Job: carry a pair of wheels on a toy car and, at the front, turn them. Quantity: 40,000 a year.

All positions are from the car's middle plane. The axle turns dry in 7.3 mm holes centred at ±40 mm. Wheel hubs sit with their cross-shaped holes centred at ±54.2 mm, and a driving gear may sit at 30 mm. The cross profile is fixed by our brick system: 7.1 mm over the ribs, each rib 2.2 mm wide. In the middle of each hub's cross-shaped hole, two beads stand 0.18 mm into the profile and should click home there.

Each tyre carries up to 28 N at ±58.7 mm when a child leans on the toy. The drive gives at most 0.19 N m, possibly all to one wheel. A child pushes hubs and gear on by hand and takes them off again.

The profile is given, so the choices are material, length and how the hubs are held. The bending moment at the bearing is 28 × (58.7 − 40) = 524 N mm. The cross has a section modulus of 18.8 mm³, which makes 28 MPa. Acetal takes that under a brief push and also runs dry in the plastic holes. The full 0.19 N m adds about 10 MPa of torsion.

At ±54.2 mm a groove 0.22 mm deep runs round the rib tips. The hubs' 0.18 mm beads drop in with a little room, and its sloping flanks let them out under a firm pull. The groove is shallow, so it hardly weakens the ribs.

Both ends are bevelled to find the cross holes. The axle is 150 mm long, the same from either end, and can't be fitted the wrong way round. It is injection moulded as one plain bar.

The part in build123d (millimetres):

```python
"""Wheel axle, along z from one end; the car's middle plane is at z = 75."""

from build123d import *

GRID = 10
HOLE = 7.3  # peg hole, at its waist
AXLE, RIB = HOLE - 0.2, 2.2  # cross axle: over the ribs, one rib
DETENT = 0.18  # height of the two beads with which a hub, collar, pinion or worm clicks onto its axle
SIDES = (1, -1)  # the robot's left, its right
FRAME_X = 40
HUB_WEB = 9
HUB_X = FRAME_X + GRID / 2 + 0.2
WHEEL_AXLE = 150
CUT, KEEP = Mode.SUBTRACT, Mode.INTERSECT


def turned(*points):
    """A solid of revolution about z, from (radius, z) points."""
    with BuildPart() as body:
        with BuildSketch(Plane.XZ):
            Polygon(*points, align=None)
        revolve(axis=Axis.Z)
    return body.part


def both_ends(*points):
    """The points, and their mirror image below z = 0."""
    return [*points, *[(r, -z) for r, z in points[::-1] if z]]


def cross(span, rib, *turns):
    with BuildSketch() as outline:
        for turn in turns or (0, 90):
            Rectangle(span, rib, rotation=turn)
    return outline.sketch


def axle(length, *grooves):
    with BuildPart() as bar:
        with BuildSketch():
            add(cross(AXLE, RIB))
            Circle(AXLE / 2, mode=KEEP)
        extrude(amount=length)
        add(turned((0, 0), (AXLE / 2 - 0.6, 0), (AXLE / 2 + 0.6, 1.2), (AXLE / 2 + 0.6, length - 1.2), (AXLE / 2 - 0.6, length), (0, length)), mode=KEEP)
        with Locations(*[(0, 0, z) for z in grooves]):
            add(turned(*both_ends((AXLE / 2 - DETENT - 0.04, 0.15), (AXLE / 2 + 0.1, 0.9))), mode=CUT)
    return bar.part


result = axle(WHEEL_AXLE, *[WHEEL_AXLE / 2 + s * (HUB_X + HUB_WEB) for s in SIDES])
```
